A laser cutter's glass tube sticks 248 mm out of the right side of the cabinet. This part covers the end from above, in front and below. A separate L-shaped cover, 157.6 mm high, closes the rear and the end; its outer faces lie 58 mm behind the tube's axis and 275 mm from the cabinet. Take the axis and the cabinet's side as datum.

The tube is 55 mm in diameter, with a 30 mm metal cap at its end. It strikes at 30 kV. Its insulated lead arches to 63 mm above the axis, and a water nipple reaches 43 mm below.

The cabinet has a 104 x 136 mm opening round the axis and M4 threads 69 mm in front of it, 65 mm above and below. A door opening begins 93 mm in front, and the roof is 132 mm above.

The cover carries only itself, and comes off to change the tube. Build 400 a year.

High voltage sets the distances here. At 3 kV/mm in an even field, 30 kV jumps 10 mm, and dust and sharp edges shorten that margin. The front wall's inner face is 56.8 mm from the axis, which leaves 41.8 mm to the tube's metal cap.

The height is 160 mm outside. That gives the lead 16 mm under the top and the water nipple 36 mm above the bottom.

Top, front and bottom are one C-shaped sheet of 1.2 mm DC01, laser-cut and folded, so only the joint to the L-shaped cover needs welding. Powder coating comes after that.

At the cabinet a 17 mm flange turns forward from the front wall. Its two 4.5 mm holes lie 11 mm from the wall, so a key reaches the M4 screws from outside, and its edge stays 18 mm short of the door opening. A smaller flange, 8.5 mm high, turns up from the top.

CAD program (build123d, mm):

```python
"""Extension body. Top, front and bottom of the tube extension, about the tube's axis at the wall."""

from build123d import *

SHEET = 1.2
CLEAR = {3: 3.4, 4: 4.5, 5: 5.5, 6: 6.6, 8: 9}
BOX_LENGTH, BOX_DEPTH, BOX_HEIGHT, BOX_FLANGE = 275, 116, 160, 17
BOX_SCREWS = (138, 130)
CUT = Mode.SUBTRACT


def pair(span, mid=0):
    return [mid - span / 2, mid + span / 2]


def grid(us, vs):
    return [(u, v) for u in us for v in vs]


def outline(points):
    """A polygon; a third number rounds that corner."""
    turning = sum(a[0] * b[1] - b[0] * a[1] for a, b in zip(points, [*points[1:], points[0]]))
    with BuildSketch() as sketch:
        Polygon(*[p[:2] for p in (points if turning > 0 else points[::-1])], align=None)
        for u, v, radius in (p for p in points if len(p) == 3):
            fillet(sketch.vertices().sort_by_distance((u, v, 0))[0], radius)
    return sketch.sketch


def circles(points, d):
    with BuildSketch() as sketch:
        with Locations(*points):
            Circle(d / 2)
    return sketch.sketch


def rectangles(points, width, height, radius=0):
    with BuildSketch() as sketch:
        with Locations(*points):
            RectangleRounded(width, height, radius) if radius else Rectangle(width, height)
    return sketch.sketch


def shifted(points, distance):
    """The line through the points, moved to its left."""
    ways = [(Vector(b[:2]) - Vector(a[:2])).normalized() for a, b in zip(points, points[1:])]
    moved = []
    for p, a, b in zip(points, [ways[0], *ways], [*ways, ways[-1]]):
        mitre = (a + b) * (distance / (1 + a.dot(b)))
        moved.append((p[0] - mitre.Y, p[1] + mitre.X))
    return moved


def folded(points, thick=SHEET):
    """The section of a bent sheet that lies to the left of the points. The inside radius is one thickness, or a point's third number."""
    other = shifted(points, thick)
    near, far = [points[0]], [other[0]]
    for a, p, b, q in zip(points, points[1:], points[2:], other[1:]):
        radius = p[2] if len(p) == 3 else thick
        left = (p[0] - a[0]) * (b[1] - p[1]) > (p[1] - a[1]) * (b[0] - p[0])
        near.append((*p[:2], radius + thick * left))
        far.append((*q, radius + thick * (not left)))
    return outline([*near, points[-1], other[-1], *far[::-1]])


def pad(axis, sketch, start, end, mode=Mode.ADD):
    """Extrudes a sketch between two stations of an axis. The sketch is in y, z for "x"; x, z for "y"; x, y for "z"."""
    plane, way = {"x": (Plane.YZ, Vector(1, 0, 0)), "y": (Plane.XZ, Vector(0, 1, 0)), "z": (Plane.XY, Vector(0, 0, 1))}[axis]
    extrude(Pos(way * min(start, end)) * (plane * sketch), abs(end - start), dir=way, mode=mode)


def pocket(axis, sketch, start, end):
    pad(axis, sketch, start, end, CUT)


def drill(axis, points, d, start, end):
    pocket(axis, circles(points, d), start, end)


def block(xs, ys, zs, mode=Mode.ADD):
    pad("z", rectangles([(sum(xs) / 2, sum(ys) / 2)], abs(xs[1] - xs[0]), abs(ys[1] - ys[0])), *zs, mode)


y, z, bend = BOX_DEPTH / 2, BOX_HEIGHT / 2, 2 * SHEET
with BuildPart() as part:
    pad("x", folded([(y, z), (-y, z), (-y, -z), (y, -z)]), bend, BOX_LENGTH)
    pad("z", folded([(0, -y - BOX_FLANGE), (0, SHEET - y), (10, SHEET - y)][::-1]), bend - z, z - bend)
    pad("y", folded([(0, z + BOX_FLANGE / 2), (0, z - SHEET), (10, z - SHEET)]), bend - y, y)
    block((0, bend), (bend - y, y), (-z, SHEET - z))
    drill("x", grid([-BOX_SCREWS[0] / 2], pair(BOX_SCREWS[1])), CLEAR[4], 0, SHEET)

result = part.part
```
